This is the rotating part of a small sealed pump for pesticide. Datum: front thrust ring's face; z rearward along the spindle.

- Deliver 8 L/min at 1.3 bar or more, at 9,000 rpm.
- Chamber: 45.6 mm bore, front wall at z = -4.2, rear wall at z = 6.8. Liquid enters through an 18 mm hole in the front wall, round a 12.6 mm central boss that ends at the thrust ring.
- It runs on a fixed 4 mm spindle in two bought carbon bushes, each 6.05 mm outside and 7 long, with a 10 mm flange 1.5 thick. The rear thrust ring's face is at z = 25.6. Leave 0.3 to 0.5 mm end play.
- A ring magnet drives it with 0.2 N·m at most. It occupies z = 10.8 to 23.8; its bore is 9.98 mm, narrowing to 9.74 at the rear, with a flat 4.2 mm from the axis.
- 80,000 a year.

Pressure comes from tip speed. Six vanes reaching 20.3 mm radius run at 19.2 m/s at 9,000 rpm, and half the density times speed squared is 1.8 bar. That leaves margin over the 1.3 bar asked.

The vanes are straight, 1.8 mm thick, and stand on the front of a 42 mm disc without a cover. So the part leaves a two-part mould along its axis. They run 0.7 mm off the front wall. Their inner ends stay outside the inlet's central boss. Six 3 mm holes near the hub relieve the pressure behind the disc.

The hub is 22.2 mm long. With two 1.5 mm bush flanges it fills 25.2 of the 25.6 mm between the thrust rings, for 0.4 mm of play. Its tail tapers slightly and has a flat, so the magnet presses on and cannot slip.

Glass-filled polypropylene stands the chemicals. The 6 mm bore is reamed after moulding, so both bushes line up.

CAD program (FreeCAD, mm):

```python
"""Impeller. z runs rearward along the spindle; the brief's datum, the front thrust ring's face, is at z = 59.2 here."""

import FreeCAD as App
import Part
from FreeCAD import Vector
from math import cos, radians, sin, tan

Z = Vector(0, 0, 1)


def ring_of(radius, count, first=0):
    return [(radius * cos(a), radius * sin(a)) for a in (radians(first + 360 * k / count) for k in range(count))]


PUMP_BUSH_D = 6
HUB_ENDS = (60.9, 83.1)
HUB_FLAT = 4.2


def oblong(x0, x1, y0, y1, z):
    corners = [Vector(x0, y0, z), Vector(x1, y0, z), Vector(x1, y1, z), Vector(x0, y1, z)]
    return Part.makePolygon(corners + corners[:1])


def prism(x0, x1, y0, y1, start, stop, taper):
    """An oblong extruded from start to stop, narrowing by its draft as it goes."""
    inset = abs(stop - start) * tan(radians(taper))
    return Part.makeLoft([
        oblong(x0, x1, y0, y1, start),
        oblong(x0 + inset, x1 - inset, y0 + inset, y1 - inset, stop),
    ], True, True)


def turned(*profile):
    """A profile (radius, z) revolved about z."""
    points = [Vector(r, 0, z) for r, z in profile]
    face = Part.Face(Part.makePolygon(points + points[:1]))
    return face.revolve(Vector(0, 0, 0), Z, 360)


cast = False

nose, tail = HUB_ENDS
impeller = turned((2.8, nose), (4.8, nose), (5, 63), (21, 63), (21, 65), (6, 65), (5.9, 70), (5.03, 70), (4.9, tail), (2.55, tail))

# balance holes relieve the back plate
holes = [Part.makeCylinder(3 / 2, 65 - 63, Vector(x, y, 63)) for x, y in ring_of(8.5, 6, 5)]
impeller = impeller.cut(holes)

impeller = impeller.cut(prism(HUB_FLAT, 7, -5, 5, 70, 84, -0.55))

vane = prism(6, 19.5, 4, 5.8, 63.5, 55.7, 1)
impeller = impeller.fuse([vane.rotated(Vector(0, 0, 0), Z, 360 * k / 6) for k in range(6)])

if not cast:
    impeller = impeller.cut(Part.makeCylinder(PUMP_BUSH_D / 2, tail - nose, Vector(0, 0, nose)))

result = impeller.removeSplitter()
Part.show(result)
```
